- Datum: rotor axis and the seat it turns on; heights run towards the engine, mm.
- This reel stores a starter's rope and drives two pawls, clockwise seen from the engine.
- Post: 11.9 diameter at the seat, 11.5 at height 21; glass-filled polyamide. A 16 washer holds the reel down at 19.9.
- Rope: 3 thick, leaving at height 3.65; 750 of pull must give at least 4 turns. Full pull 300 N.
- Pawls: heels 7.4 diameter at (−10, 7.2) and (10, −7.2), from height 8.4 to 20.7. They swing 23° outward and push back with 378 N each.
- Spring below: strip from −6.05 to −1.05, eye of 14.6 inside radius with an inward hook. Its recess has 36.5 radius, wall top at −0.8, floor at −6.1; the reel must close it.
- Flywheel cup: tooth tips at 20 radius, edge at height 12.3.
- Sawdust, oil. 100,000 a year.

The reel rubs on a polyamide post, so I mould it in acetal, which needs no bush, with 0.3 mm of play following the post's taper.

A drum of 17.5 mm radius takes five layers of rope at a mean of 25 mm: 750 / 25 = 30 rad, or 4.8 turns. The groove is 3.3 to 3.6 mm wide, so turns can't wedge side by side. Two mould slides form it. The rope reaches it from a knot pocket through a chute rounded to 2 mm.

The lower flange, 37.5 mm in radius, covers the spring recess. Below it an arbor of 14 mm radius has a cone to centre the spring's eye and a 78° gap for the hook.

The hub's sockets are 7.7 mm wide and see 378 / (7.4 × 10.8) = 4.7 MPa. A horn in each stops the pawl at 23°. The hub's radius of 19.1 mm clears the teeth by 0.9 mm. Pockets and a relieved flange keep the walls near 2 mm.

CAD program (CadQuery, mm):

```python
"""Rope rotor, about z. The seat lies at z = 9.1, so take 9.1 off a height here to get the brief's."""

import math
import cadquery as cq

WALL = 2.5
RING_TOP = 8.3
RECESS_FLOOR = 3
FLANGE_R, FLANGE_TOP, DISC_R, DISC_Z, DISH_R, DISH_Z = 34, 20, 37.5, RING_TOP + 0.8, 26, 16.5
DECK_R, DECK, HUB_R, HUB_TOP, ROTOR_WALL, SLEEVE_TOP = 21, 17.5, 19, 28.3, 2, 29
HORN = [(-15, 14), (-9.8, 13.2), (-10.15, 11)]  # the socket's end, squared off so that the pawl's back lands on it at full swing
BAY = [(-10, 7.2), (-6.9, 5.7), (0, 9.65), (20, 17), (20, 25), (-15, 25), *HORN]
HUB_POCKET, HUB_RIB = [(0, -1), (20, -1), (20, 15), (0, 7.6)], ((9, 13), (15, -3), ROTOR_WALL)
NOTCH_AT, NOTCH_R, NOTCH_DEEP = -60, 12, 0.8
DRUM_R, GROOVE_LOW, GROOVE_W, RELIEF_R = 17.5, DISC_Z + ROTOR_WALL, 3.3, 27.5
GROOVE_HIGH = GROOVE_LOW + GROOVE_W
DRUM_RIBS, DRUM_RIB_W, HUB_CORE, HUB_CORE_D = 6, 1.2, (-14.7, 3.1), 1.8
ARBOR_R, ARBOR_WALL, ARBOR_Z, ARBOR_LEAD, ARBOR_GAP, CATCH_AT = 14, 1.7, RECESS_FLOOR + 0.5, 1.3, 85, 217
ROPE_HOLE = 3.6
ROPE_Z = GROOVE_LOW + GROOVE_W / 2
KNOT = (-12.3, -3.8)
CHUTE_X, CHUTE_R = -13.2, 2  # the wall and the radius round which the rope turns from the knot into the groove
POST_D = 11.5
PLAY = 0.3
POST_FOOT_D = 11.9
SEAT = DISC_Z
WASHER_D = 16
HEEL = (-10, 7.2)
HEEL_D = 7.4


def polar(r, angle):
    return r * math.cos(math.radians(angle)), r * math.sin(math.radians(angle))


def spread(height, angle):
    """How far a drafted wall leans out over that height."""
    return height * math.tan(math.radians(angle))


def outline(corners):
    """A sketch from its corners (x, y) or, rounded, (x, y, r)."""
    points = [c[:2] for c in corners]
    sketch = cq.Sketch().polygon(points + points[:1])
    for x, y, r in (c for c in corners if len(c) == 3):
        sketch = sketch.reset().vertices(cq.selectors.NearestToPointSelector((x, y, 0))).fillet(r)
    return sketch.reset()


def grown(corners, grow):
    """The corners of a counterclockwise polygon, grown or shrunk all round."""
    points = [cq.Vector(x, y, 0) for x, y in corners]
    normals = [(p - points[i - 1]).cross(cq.Vector(0, 0, 1)).normalized() for i, p in enumerate(points)]
    moved = []
    for i, p in enumerate(points):
        before, after = normals[i], normals[(i + 1) % len(points)]
        q = p + (before + after) * (grow / (1 + before.dot(after)))
        moved.append((q.x, q.y))
    return moved


def opposite(corners):
    """The corners turned half a turn about z."""
    return [(-x, -y) for x, y in corners]


def strip(a, b, width):
    """The corners of a rectangle of that width from a to b."""
    length = math.dist(a, b)
    sx, sy = (a[1] - b[1]) / length * width / 2, (b[0] - a[0]) / length * width / 2
    return [(a[0] - sx, a[1] - sy), (b[0] - sx, b[1] - sy), (b[0] + sx, b[1] + sy), (a[0] + sx, a[1] + sy)]


def drafted(corners, top, bottom, angle):
    """A prism that has the polygon's size at its top: it widens downward, or narrows with a negative angle."""
    high = [(x, y, top) for x, y in corners]
    low = [(x, y, bottom) for x, y in grown(corners, spread(top - bottom, angle))]
    walls = [[low[i - 1], low[i], high[i], high[i - 1]] for i in range(len(corners))]
    faces = [cq.Face.makeFromWires(cq.Wire.makePolygon([cq.Vector(*p) for p in points], close=True))
             for points in (low, high, *walls)]
    return cq.Workplane(obj=cq.Solid.makeSolid(cq.Shell.makeShell(faces)))


def drafted_disc(centre, d, top, bottom, angle):
    """A round prism that has the diameter d at its top, drafted likewise."""
    x, y = centre
    return cq.Workplane(obj=cq.Solid.makeCone(
        d / 2 + spread(top - bottom, angle), d / 2, top - bottom, cq.Vector(x, y, bottom)))


def turned(corners):
    """A solid about z from the corners (r, z) of its section."""
    return cq.Workplane("XZ").placeSketch(outline(corners)).revolve(360, (0, 0, 0), (0, 1, 0))


def hub_pockets(shrink):
    """The faces of the hub's pockets, shrunk all round."""
    pocket = grown(HUB_POCKET, -shrink)
    a, b, width = HUB_RIB
    rib = strip(a, b, width + 2 * shrink)
    sketch = cq.Sketch()
    for points in (pocket, opposite(pocket)):
        sketch = sketch.polygon(points + points[:1])
    sketch = (
        sketch.circle(HUB_R - ROTOR_WALL - shrink, mode="i")
        .circle((WASHER_D + 0.3) / 2 + shrink, mode="s")
        .polygon(rib + rib[:1], mode="s")
        .clean()
        .vertices()
        .fillet(0.7 - shrink)
    )
    return sorted(sketch.reset().faces().vals(), key=lambda f: f.Center().x)


def rotor_hub():
    """Two blocks, each with a pawl's socket and a pocket; one pocket takes the knot, the other has a rib."""
    hub = drafted_disc((0, 0), 2 * HUB_R, HUB_TOP, DECK, 0.6)
    hub = hub.cut(drafted_disc((0, 0), POST_D + 2, HUB_TOP, DECK, -0.6))
    for bay in (BAY, opposite(BAY)):
        hub = hub.cut(drafted(bay, HUB_TOP, DECK, -0.6))
    for high, low in zip(hub_pockets(0), hub_pockets(spread(HUB_TOP - DECK, 0.6))):
        wires = [high.outerWire().translate(cq.Vector(0, 0, HUB_TOP)), low.outerWire().translate(cq.Vector(0, 0, DECK))]
        hub = hub.cut(cq.Workplane(obj=cq.Solid.makeLoft(wires, True)))
    for side in (1, -1):
        hub = hub.cut(drafted_disc((side * HEEL[0], side * HEEL[1]), HEEL_D + PLAY, HUB_TOP, DECK, -0.6))
    return hub


def rotor_arbor():
    """An open ring whose cone centres the spring's eye; the inner hook drops into its gap, and its round end catches the hook"""
    middle, height = ARBOR_R - ARBOR_WALL / 2, DISC_Z - ARBOR_Z
    high, low = ARBOR_WALL / 2, ARBOR_WALL / 2 - spread(height, 0.6)
    ring = (
        cq.Workplane("XZ")
        .polyline([(middle - low, ARBOR_Z), (middle + low, ARBOR_Z), (middle + high, DISC_Z), (middle - high, DISC_Z)])
        .close()
        .revolve(360 - ARBOR_GAP, (0, 0, 0), (0, 1, 0))
    )
    end = cq.Workplane(obj=cq.Solid.makeCone(low, high, height, cq.Vector(middle, 0, ARBOR_Z), cq.Vector(0, 0, 1), 180))
    ring = ring.union(end.mirror("XZ")).union(end.rotate((0, 0, 0), (0, 0, 1), 360 - ARBOR_GAP))
    return ring.rotate((0, 0, 0), (0, 0, 1), CATCH_AT).intersect(turned([
        (0, ARBOR_Z), (ARBOR_R - ARBOR_LEAD, ARBOR_Z), (ARBOR_R + ARBOR_LEAD, ARBOR_Z + 2.4 * ARBOR_LEAD),
        (ARBOR_R + ARBOR_LEAD, DISC_Z), (0, DISC_Z)]))


def rope_chute():
    """One rounded passage from the knot's pocket to a bell mouth in the groove; a window under it lets the mould round its bend"""
    mouth, back = CHUTE_X - CHUTE_R, CHUTE_X + ROPE_HOLE
    side = cq.Workplane("XZ", origin=(0, KNOT[1], 0))
    passage = side.placeSketch(outline([
        (CHUTE_X, DECK), (CHUTE_X, GROOVE_HIGH, CHUTE_R), (mouth - 0.5, GROOVE_HIGH), (mouth - 0.5, GROOVE_LOW),
        (back, GROOVE_LOW, CHUTE_R + GROOVE_W), (back, DECK)])).extrude(ROPE_HOLE / 2, both=True)
    window = (
        cq.Workplane("XZ", origin=(0, KNOT[1], 0))
        .polyline(strip((mouth + CHUTE_R / 2, DISC_Z), (mouth + CHUTE_R / 2, ROPE_Z), CHUTE_R))
        .close()
        .extrude(ROPE_HOLE / 2, both=True)
    )
    bell = (
        cq.Workplane("XY", origin=(mouth, KNOT[1], GROOVE_LOW))
        .moveTo(-CHUTE_R, 0)
        .rect(2 * CHUTE_R, ROPE_HOLE + 3 * CHUTE_R)
        .extrude(GROOVE_W)
    )
    rounds = (
        cq.Workplane("XY", origin=(mouth, KNOT[1], GROOVE_LOW))
        .rarray(1, ROPE_HOLE + 4 * CHUTE_R, 1, 2)
        .circle(2 * CHUTE_R)
        .extrude(GROOVE_W)
    )
    return passage.union(window).union(bell.cut(rounds))


bore, foot, sleeve, web, lean = (POST_D + PLAY) / 2, (POST_FOOT_D + PLAY) / 2, WASHER_D / 2, DECK - WALL, 0.1  # lean: the draft of a wall
hollow, drum, lip = ARBOR_R - ARBOR_WALL, DRUM_R - ROTOR_WALL, FLANGE_R - NOTCH_DEEP
relief_low, relief_high = GROOVE_HIGH + ROTOR_WALL, FLANGE_TOP - ROTOR_WALL

# Sleeve, the arbor's root, drum, disc, the rope's groove, a relief that cores out the flange, and the dished face
rotor = turned([
    (foot, SEAT + 0.5), (foot + 0.5, SEAT), (sleeve, SEAT), (sleeve + lean, web, 0.5), (hollow - 2 * lean, web, 0.5), (hollow - lean, DISC_Z),
    (ARBOR_R, DISC_Z), (ARBOR_R + lean, web), (drum - lean, web), (drum, DISC_Z), (DISC_R, DISC_Z), (DISC_R, GROOVE_LOW - 0.6, 0.5),
    (lip, GROOVE_LOW - 1.5 * lean), (DRUM_R, GROOVE_LOW), (DRUM_R, GROOVE_HIGH), (lip, GROOVE_HIGH + 1.5 * lean, 0.8), (lip, relief_low),
    (RELIEF_R, relief_low + lean), (RELIEF_R, relief_high - lean), (FLANGE_R, relief_high, 0.5),
    (FLANGE_R, FLANGE_TOP, 0.5), (DISH_R, FLANGE_TOP, 4), (DISH_R - ROTOR_WALL, DISH_Z, 1), (DECK_R, DISH_Z), (DECK_R - lean, DECK),
    (sleeve + lean, DECK), (sleeve - lean, SLEEVE_TOP), (bore, SLEEVE_TOP)])
rotor = rotor.union(rotor_hub()).union(rotor_arbor())

# Core holes under the horns, and ribs that keep the inner coils down
for side in (1, -1):
    rotor = rotor.cut(drafted_disc((side * HUB_CORE[0], side * HUB_CORE[1]), HUB_CORE_D, HUB_TOP - ROTOR_WALL, DISC_Z, 0.3))
rib = drafted(strip((ARBOR_R - 1, 0), (DRUM_R - 1, 0), DRUM_RIB_W), web, DISC_Z, -0.6)
for i in range(DRUM_RIBS):
    rotor = rotor.union(rib.rotate((0, 0, 0), (0, 0, 1), 18 + i * 360 / DRUM_RIBS))

# The rope's way from the knot to the groove, in a block between sleeve and drum
between = turned([(sleeve - 0.5, web + 0.5), (sleeve - 0.5, GROOVE_HIGH), (hollow, DISC_Z), (drum + 0.5, DISC_Z), (drum + 0.5, web + 0.5)])
block = drafted(strip((-DRUM_R, KNOT[1]), (0, KNOT[1]), ROPE_HOLE + 2 * ARBOR_WALL), DECK, DISC_Z + 0.6, -1)
rotor = rotor.union(block.intersect(between)).cut(rope_chute())

# Shallow notch in the upper flange
notch = cq.Workplane("XY", origin=(*polar(lip + NOTCH_R, NOTCH_AT), FLANGE_TOP)).circle(NOTCH_R).extrude(-(ROTOR_WALL + 0.5))
result = rotor.cut(notch)
```
